- Needed: a bearing between a plated steel axle, 5 mm across, and a moulded ABS housing. 200,000 a year, two to a product.
- Housing: a pocket 8 mm across and 2.6 mm deep. Once the bearing is in, a lip 0.5 mm thick is melted over the pocket's mouth and leaves a 7 mm opening.
- Thrust: a flat steel or plastic face, 8 mm across, turns 3.65 mm above the pocket's floor. The bearing must meet it before the lip does, after 0.25 mm of end play.
- Motion: up to 80 rpm under a few newtons.
- Worst load: about 500 N across the axle, once, when the product falls from a table.
- Dry, dusty rooms; no servicing.

Speed and running load are small, so a moulded acetal bush does the job; it slides well on steel and needs no care. The bore is 5.2 mm, which leaves 0.2 mm of play. In the fall, 500 N on about 5 × 3 mm of bore is 33 MPa, half of what acetal bears before it yields.

The body is 7.96 mm across and 2.6 mm long, to drop into the pocket. A nose of 6.8 mm passes the lip's opening and stands 0.8 mm above the shoulder, so it is 0.3 mm proud of the lip and takes the thrust. The lip holds the bush by its shoulder.

One side of the body has a flat 0.5 mm deep. The mould's gate enters there, and its stub stays clear of the pocket's wall. A 0.2 mm chamfer leads the body in, and the bore has a wider mouth at the back.

CAD program (OpenSCAD, mm):

```openscad
// Bush. One in each half of the frame, so that the axle runs in acetal.
//
// Drawn nose up: the nose's face is at z = 0, and the pocket's floor at z = -3.4.

$fn = 96;

AXLE_D = 5;
RUNNING_BORE = AXLE_D + 0.2;
BUSH_D = 8;
BUSH_L = 3.4;
BUSH_NOSE_D = 6.8;
BUSH_NOSE_L = 0.8;
BUSH_PLAY = 0.04;
BUSH_CHAMFER = 0.2;
GATE_FLAT = 0.5;  // the gate's stub stays within a flat of this depth, clear of the pocket
BUSH_FLAT_Y = GATE_FLAT - (BUSH_D - BUSH_PLAY) / 2;
LEAD_IN = 0.4;
eps = 0.01;

// The body and its nose, turned about the axle.
module blank() {
    r = (BUSH_D - BUSH_PLAY) / 2;
    rotate_extrude()
        polygon([
            [0, -BUSH_L],
            [r - BUSH_CHAMFER, -BUSH_L],
            [r, -BUSH_L + BUSH_CHAMFER],
            [r, -BUSH_NOSE_L],
            [BUSH_NOSE_D / 2, -BUSH_NOSE_L],
            [BUSH_NOSE_D / 2, 0],
            [0, 0]
        ]);
}

// The running bore, with a lead-in at the pocket's floor.
module bore() {
    r = (RUNNING_BORE - 0.02) / 2;
    translate([0, 0, -BUSH_L - eps]) {
        cylinder(h = BUSH_L + 2 * eps, d = RUNNING_BORE);
        cylinder(h = LEAD_IN + eps, r1 = r + LEAD_IN + eps, r2 = r);
    }
}

module bush() {
    difference() {
        blank();
        // The gate's flat
        translate([-BUSH_D / 2, -BUSH_D, -BUSH_L - eps])
            cube([BUSH_D, BUSH_D + BUSH_FLAT_Y, BUSH_L + 2 * eps]);
        bore();
    }
}

bush();
```
